A foundry robot's upper arm is heavy on its outer side. We want a weight on its tail that gives at least 30 N m about the shoulder axis when the arm lies level.

From that axis, y runs toward the tail and z forward from the arm's mounting web. The web is 12 mm thick, ends at y = 184 and has four holes for M12 screws from behind, at y = 108 and 160, 75 mm each side of the centreline. A rib stands in front of it up to y = 78. Sheet covers leave 123.5 mm to each side and 65 mm in front, down to y = 185; a guard lies 58 mm behind. Two M5 screws, 10 mm each side of centre at y = 132, hold the covers at z = 65. Heat and dust are constant. Two hundred a year.

The moment needs mass as far out as possible, in a shape that nobody wants to machine all over. Sand-cast iron gives that cheaply; only the seat and one pad are milled.

The block is 240 mm wide and reaches from y = 80 to 233, past the covers. In front of the web it is 63 mm thick. Beyond the web's end a heel drops 57 mm behind the seat and uses space that nothing else needs, at the best radius. The volume is about 2.85 million mm³, so 20.5 kg at 167 mm: 20.5 × 9.81 × 0.167 = 34 N m.

Sides have 1° of draft from the parting line, and the front edge is bevelled. The outer corners are cut back by 20 mm. Four M12 threads, 23 mm deep, take the screws from the web. A raised 46 × 26 mm pad brings the cover screws' seat to 65 mm, so the covers rest on a small milled face.

The part in FreeCAD (millimetres):

```python
"""Counterweight. The shoulder axis is at x = y = 0 and the tail lies toward -y; the web's front face, where the seat rests, is at z = 130."""

import math

import FreeCAD as App
import Part
from FreeCAD import Vector

# the way a hole runs when drilled from the front or from the rear
FRONT = Vector(0, 0, -1)
REAR = Vector(0, 0, 1)


def places(way, *points):
    return [(Vector(*point), way) for point in points]


PITCH = {2: 0.4, 3: 0.5, 4: 0.7, 5: 0.8, 6: 1, 8: 1.25, 10: 1.5, 12: 1.75}  # ISO metric coarse
TAP_DRILL = {2: 1.6, 3: 2.5, 4: 3.3, 5: 4.2, 6: 5, 8: 6.8, 10: 8.5, 12: 10.2}
SHEET = 2
SKIN_FRONT = 197
SKIN_WIDE = 125.5
SEAM_X = 10
SEAM_YS = (-132, 279)
SEAM_SCREWS = places(FRONT, *((side * SEAM_X, y, SKIN_FRONT - SHEET) for y in SEAM_YS for side in (-1, 1)))  # M5
WEB_FRONT = 130
WEIGHT_HALF, WEIGHT_END, WEIGHT_CORNER, WEIGHT_REAR, WEIGHT_FRONT, WEIGHT_BEVEL = 120, -233, 20, 73, 193, 5
WEIGHT_START = -80
WEIGHT_HEEL = -186
WEIGHT_PAD = (46, 26)
WEIGHT_DRAFT = 1
WEIGHT_SCREWS = places(REAR, *((side * 75, y, WEB_FRONT) for side in (-1, 1) for y in (-108, -160)))  # M12


def drill(part, holes, d, depth):
    return part.cut([Part.makeCylinder(d / 2, depth, point, way) for point, way in holes])


def tap(part, holes, size, depth, drilled=None):
    """Blind threads, drilled three pitches deeper where there is room."""
    part = drill(part, holes, size, depth)
    return drill(part, holes, TAP_DRILL[size], drilled or depth + 3 * PITCH[size])


def both_sides(half):
    return [*half, *((-x, y) for x, y in half[::-1])]


def weight_outline(z, inset=0):
    """The counterweight's outline at height z, with every side moved in by inset."""
    shift = inset * math.tan(math.radians(22.5))  # along the sides, at the 45 degree corners
    points = both_sides([
        (WEIGHT_HALF - WEIGHT_CORNER - shift, WEIGHT_END + inset),
        (WEIGHT_HALF - inset, WEIGHT_END + WEIGHT_CORNER + shift),
        (WEIGHT_HALF - inset, WEIGHT_START - inset),
    ])
    return Part.makePolygon([Vector(x, y, z) for x, y in points + points[:1]])


def pad_outline(z, inset=0):
    """The pad's rounded rectangle at height z, with every side moved in by inset."""
    x, y = WEIGHT_PAD[0] / 2 - inset, WEIGHT_PAD[1] / 2 - inset
    r = 6 - inset
    k = r * (1 - math.sqrt(0.5))

    def at(px, py):
        return Vector(px, SEAM_YS[0] + py, z)

    return Part.Wire([edge.toShape() for edge in (
        Part.LineSegment(at(-x + r, -y), at(x - r, -y)),
        Part.Arc(at(x - r, -y), at(x - k, -y + k), at(x, -y + r)),
        Part.LineSegment(at(x, -y + r), at(x, y - r)),
        Part.Arc(at(x, y - r), at(x - k, y - k), at(x - r, y)),
        Part.LineSegment(at(x - r, y), at(-x + r, y)),
        Part.Arc(at(-x + r, y), at(-x + k, y - k), at(-x, y - r)),
        Part.LineSegment(at(-x, y - r), at(-x, -y + r)),
        Part.Arc(at(-x, -y + r), at(-x + k, -y + k), at(-x + r, -y)),
    )])


def weight_casting(stock=0):
    """The counterweight as it is cast, parted where its bevel begins."""
    parting = WEIGHT_FRONT - WEIGHT_BEVEL
    draft = (parting - WEIGHT_REAR) * math.tan(math.radians(WEIGHT_DRAFT))
    bevel = WEIGHT_BEVEL * math.tan(math.radians(35))
    body = Part.makeLoft([weight_outline(WEIGHT_REAR, draft), weight_outline(parting)], True, True)
    front = Part.makeLoft([weight_outline(parting), weight_outline(WEIGHT_FRONT, bevel)], True, True)
    weight = body.fuse(front)

    # seat on the arm's web
    seat = [
        (WEIGHT_HEEL + stock / 2, WEIGHT_REAR - 1),
        (0, WEIGHT_REAR - 1),
        (0, WEB_FRONT - stock),
        (WEIGHT_HEEL + stock, WEB_FRONT - stock),
    ]
    profile = Part.makePolygon([Vector(-SKIN_WIDE, y, z) for y, z in seat + seat[:1]])
    weight = weight.cut(Part.Face(profile).extrude(Vector(2 * SKIN_WIDE, 0, 0)))

    # pad under the covers' seam
    pad_top = SKIN_FRONT - SHEET + stock
    pad_inset = (pad_top - WEIGHT_FRONT) * math.tan(math.radians(5))
    pad = Part.makeLoft([pad_outline(WEIGHT_FRONT), pad_outline(pad_top, pad_inset)], True, True)
    return weight.fuse(pad).removeSplitter()


weight = weight_casting()
weight = tap(weight, WEIGHT_SCREWS, 12, 23)
weight = tap(weight, SEAM_SCREWS[:2], 5, 12)

result = weight
Part.show(result)
```
